- Closes the magnetic circuit round the short-circuit coil of a breaker, and also leads the coil's current, 16 A, to the fixed contact.
- Datum: the coil's axis, at the plane where the magnet's fixed pole seats. Distances to the rear run along the axis.
- Coil: 11.8 mm outside diameter, from 1.2 to 17.6 mm behind the datum. Its end wire, 1.8 mm thick, lies across the rear, 5 mm above the axis.
- Fixed pole: a 4.55 mm spigot points forward from the datum and needs 1.2 mm of metal to grip.
- Plastic tube for the moving armature: 8.12 mm in diameter, with a collar whose front face is 18.8 mm behind the datum.
- Fixed contact: a flat tab 6 mm wide, its top 8.5 mm below the axis, from 3.7 to 7.7 mm in front of the datum.
- Housing ribs hold the part sideways, 12.05 mm apart.
- 30,000 a year, indoors.

Low-carbon steel leads magnetic flux and can carry 16 A over a short path, so one strip does both jobs and no separate conductor is needed. It is pierced and bent from 1.2 mm strip, 12 mm wide, and copper plated for its joints with the coil and the contact.

Two legs stand 17.6 mm apart inside, which takes the 16.4 mm coil. The rear leg has an 8.2 mm hole for the tube and the front leg a 4.6 mm hole for the pole's spigot. The front leg then turns outward as a foot that lies flat on the contact's tab.

The coil's end wire meets the rear leg above the tube's hole. The current therefore never has to squeeze past that hole. Its narrowest place is beside the spigot: (12 - 4.6) × 1.2 = 8.9 mm². Over some 44 mm of path the loss is about 0.13 × 0.044 / 14.4 × 16² = 0.1 W.

The model, in FreeCAD:

```python
"""Yoke. X points forward along the coil's axis, Y up and Z across the strip; the brief's datum lies at X = -5.2, Y = 35, Z = -8.9."""

import FreeCAD as App
import Part
from FreeCAD import Vector

MODULE = 17.8
POLE = MODULE / 2  # the coil's axis lies at Z = -POLE
COIL_H = 35
YOKE_T, YOKE_W, YOKE_V, YOKE_TOP = 1.2, 12, (-24, -4), 43.2
TUBE_D = 8.2
POLE_SPIGOT = 4.6
CONTACT_T = 1.2
CONTACT_TAB_H = 25.9
CONTACT_TAB_V = (-1.5, 2.5)


def edges_at(shape, corners):
    """The edges along Z that stand on the given corners of the section."""
    middles = [Vector(x, y, -POLE) for x, y in corners]
    return [e for e in shape.Edges if any(e.CenterOfMass.distanceToPoint(m) < 1e-3 for m in middles)]


# The centre line of the strip
half = YOKE_T / 2
rear, front = YOKE_V[0] + half, YOKE_V[1] - half
top, foot = YOKE_TOP - half, CONTACT_TAB_H + (CONTACT_T + YOKE_T) / 2
end = COIL_H - YOKE_W / 2

# The corners on the outside and on the inside of the bends
outside = [(rear - half, top + half), (front + half, top + half), (front - half, foot - half)]
inside = [(rear + half, top - half), (front - half, top - half), (front + half, foot + half)]

section = [
    (rear - half, end),
    outside[0],
    outside[1],
    inside[2],
    (CONTACT_TAB_V[1], foot + half),
    (CONTACT_TAB_V[1], foot - half),
    outside[2],
    inside[1],
    inside[0],
    (rear + half, end),
]
points = [Vector(x, y, -POLE - YOKE_W / 2) for x, y in section]
piece = Part.Face(Part.makePolygon(points + points[:1])).extrude(Vector(0, 0, YOKE_W))
piece = piece.makeFillet(2 * YOKE_T, edges_at(piece, outside))
piece = piece.makeFillet(YOKE_T, edges_at(piece, inside))

tube_hole = Part.makeCylinder(TUBE_D / 2, 2, Vector(rear - 1, COIL_H, -POLE), Vector(1, 0, 0))
spigot_hole = Part.makeCylinder(POLE_SPIGOT / 2, 2, Vector(front - 1, COIL_H, -POLE), Vector(1, 0, 0))

result = piece.cut(tube_hole).cut(spigot_hole)
Part.show(result)
```
